- The ring covers a clamped seam in a robot arm and keeps out dust and splashes. It must come off by hand to reach the clamp's screws.
- Datum: the seam's axis and mid-plane.
- Seat: the clamp's outside, 113 mm in diameter. Two screw pockets, 9 mm wide, and the two 1.2 mm gaps between the clamp's halves break it.
- Side faces: 6.5 mm to each side of the mid-plane, so 13 mm apart. Fixed rims are 115 mm in diameter.
- At three of the five seams in a robot, one side face is an acetal ring, 116 mm across, that turns against the rubber at up to 180°/s.
- It goes on over a body 117 mm across.
- It may stand up to 2.5 mm above the 115 mm rims.
- Oil or grease may touch it. 30,000 a year.

The ring has to seal on both side faces and grip its seat without any fastener, so its own elasticity does the work. NBR stands oil and grease, and a plain band is simple to compression mould.

I mould the bore at 110.6 mm. On the 113 mm seat it is stretched by 2.2%, which keeps it in place. Passing over the 117 mm body takes 5.8%, easy by hand.

The band is moulded 13.3 mm wide for a 13 mm gap. The stretch on the seat narrows it by about 1.1%, to 13.15 mm, so each edge presses on its side face by about 0.08 mm. More would seal harder but drag on the acetal ring that turns against it. A band moulded 0.15 mm too narrow would lose touch, so the width's tolerance must lie upward from 13.3 mm.

Its free outside diameter is 115.6 mm, so the wall is 2.5 mm thick. Stretched onto the seat it stands about 1.5 mm above the rims, within the room given. The two outer edges are rounded by 0.4 mm.

The model, in CadQuery:

```python
"""Wide flat ring."""

import cadquery as cq

WIDE_R = 57.5
SHOULDER = 6.5
RING_UNDER, RING_PROUD, RING_STRETCH, RING_PRESS = 1, 0.3, 0.021, 0.15

inner = WIDE_R - RING_UNDER
outer = WIDE_R + RING_PROUD
high = SHOULDER

inner, high = round(inner * (1 - RING_STRETCH), 1), high + RING_PRESS

result = (
    cq.Workplane("XY")
    .circle(outer)
    .circle(inner)
    .extrude(high, both=True)
    .edges(cq.selectors.RadiusNthSelector(-1))
    .fillet(0.4)
)
```
